This panel closes the front of the box-shaped torso of a small walking robot. Heights are from the underside of the torso floor, and widths from the middle.

- It meets M3 threads in a floor rail (47 mm to each side, 6 up), in two side brackets (57.5 to each side, 95 and 105 up) and in a top bracket (5 to each side, 114.5 up).
- On the right, two thumb-screw heads reach 69 mm out at 100 up. The panel's edge must shield them from the front.
- The lid's top is 123.5 up and must be covered.
- A self-adhesive battery cushion, 68 × 31 mm, needs a smooth inner face, centred 26.5 to the robot's right and 64.5 up.
- The robot, 1.9 kg, is lifted by its front and back panels.
- Room: 75 mm to each side and 130 up.
- Dry indoor use; one a year.

The panel needs area, a smooth face and little strength, so it is 2 mm phenolic laminate, routed and drilled. In aluminium the same plate would weigh about twice as much.

It is 138 mm wide, which puts its edge at 69 mm, level with the thumb-screw heads. It is 126 mm high, starts level with the floor's underside and stands 2.5 mm above the lid. Its corners are rounded to 1 mm.

Eight holes of 3.4 mm let the M3 screws find their threads although four separate pieces carry these. None falls under the cushion.

When the robot is lifted, each rail screw takes a quarter of 18.6 N, or 4.7 N. On 3 × 2 mm of laminate that is 0.8 MPa, so stiffness and handling set the thickness, and strength doesn't.

CAD program (CadQuery, mm):

```python
"""Torso front, seen from the front. y = 0 is at the hip axes, 42 below the underside of the torso floor; the inner face is at z = 0."""

import cadquery as cq

PLATE = 2
BAR = 8
M3_CLEAR = 3.4
PAIR = 10  # between the two screws of a bracket's flange
CORNER = 1
TORSO_W, TORSO_H, TORSO_Z = 138, 126, 42
SHOULDER_X, SHOULDER_Z, NECK_Z, RAIL_SCREW_X = 57.5, 142, 156.5, 47
RAIL_Z = TORSO_Z + PLATE + BAR / 2
TORSO_HOLES = [(s * x, z) for s in (-1, 1) for x, z in ((PAIR / 2, NECK_Z), (SHOULDER_X, SHOULDER_Z + PAIR / 2), (SHOULDER_X, SHOULDER_Z - PAIR / 2), (RAIL_SCREW_X, RAIL_Z))]

result = (
    cq.Workplane("XY")
    .center(0, TORSO_Z + TORSO_H / 2)
    .rect(TORSO_W, TORSO_H)
    .extrude(PLATE)
    .edges("|Z")
    .fillet(CORNER)
    .cut(cq.Workplane("XY").pushPoints(TORSO_HOLES).circle(M3_CLEAR / 2).extrude(PLATE))
)
```
